Two ball return tubes lie side by side in a pocket of a ball nut. The passing balls push them outward, and one part must hold both down without rattle, at up to 1,000 rpm, in grease.

Datum: the flat pocket floor, midway between the tubes; y runs along the nut, x across it.
- The tubes are 8 mm in diameter, with their centre lines 5.5 mm above the floor. They cross x = 0 at y = -15 and y = 15, and y falls 25 mm for every 51 mm of x.
- M4 tapped holes at x = 0, y = -27, 0 and 27; the middle one has 4.8 mm of full thread.
- The pocket is free from y = -35 to 34.
- The nut slides into a bore, so nothing, screw heads included, may pass 46.3 mm from the nut's axis, which lies 33.5 mm below the floor.

Yearly need: 600.

A plain bar of C45, 12 × 67 × 11.5 mm, is milled from stock and bridges both tubes. Two slanted seats, 8.2 mm wide with round crowns, are open to the sole, so a ball-end cutter makes them in one setup.

The seats are 9.4 mm high and the tubes stand 9.5 mm, so the screws spring the tubes by 0.1 mm before the bar meets the floor. That takes out the rattle. Above the seats 2.1 mm of steel remains.

Seated, the bar's top is 45 mm from the nut's axis, and its chamfered corners reach 45.3 mm, inside the limit. The 4.5 mm counterbores sink the M4 heads. They leave 7 mm under each head, so a standard 12 mm screw enters the nut by 5 mm and uses all the thread there is in the middle hole.

The part in build123d (millimetres):

```python
"""Clamp bar."""

import math
from build123d import *

LEAD = 10
TURNS = 2.5
PITCH_R = 25.5
CIRCUITS = (-15, 15)  # from the middle of a nut's tubes
FLOOR = 33.5
TUBE_D = 8
TUBE_RISE = TURNS * LEAD  # each leg is centred on the track at its tangent
TUBE_BACK = 39  # axis to the middle of the straight run
SLANT = math.degrees(math.atan2(TUBE_RISE, 2 * PITCH_R))
BAR_W, BAR_L, BAR_H, BAR_EDGE = 12, 67, 11.5, 0.7
BAR_NIP = 0.1  # it stands on the tubes, and its screws spring them this far as it seats
BAR_SEAT_W, BAR_SEAT_H = 8.2, TUBE_BACK + TUBE_D / 2 - FLOOR - BAR_NIP
SCREWS = (-27, 0, 27)  # each meets the bore where the groove is idle
SCREW_HOLE_D = 4.5
SCREW_HEAD_D = 8
SCREW_HEAD_DEPTH = 4.5
UP = (Align.CENTER, Align.CENTER, Align.MIN)

with BuildPart() as bar:
    Box(BAR_W, BAR_L, BAR_H, align=UP)
    chamfer(bar.edges().group_by(Axis.Z)[-1], BAR_EDGE)
    with BuildSketch(*[Location((0, y, 0), -SLANT) * Plane.YZ.location for y in CIRCUITS]):  # tube seats
        SlotOverall(2 * BAR_SEAT_H, BAR_SEAT_W, rotation=90)
    extrude(amount=BAR_W, both=True, mode=Mode.SUBTRACT)
    with Locations(*[(0, y, BAR_H) for y in SCREWS]):
        CounterBoreHole(SCREW_HOLE_D / 2, SCREW_HEAD_D / 2, SCREW_HEAD_DEPTH)

result = bar.part
```
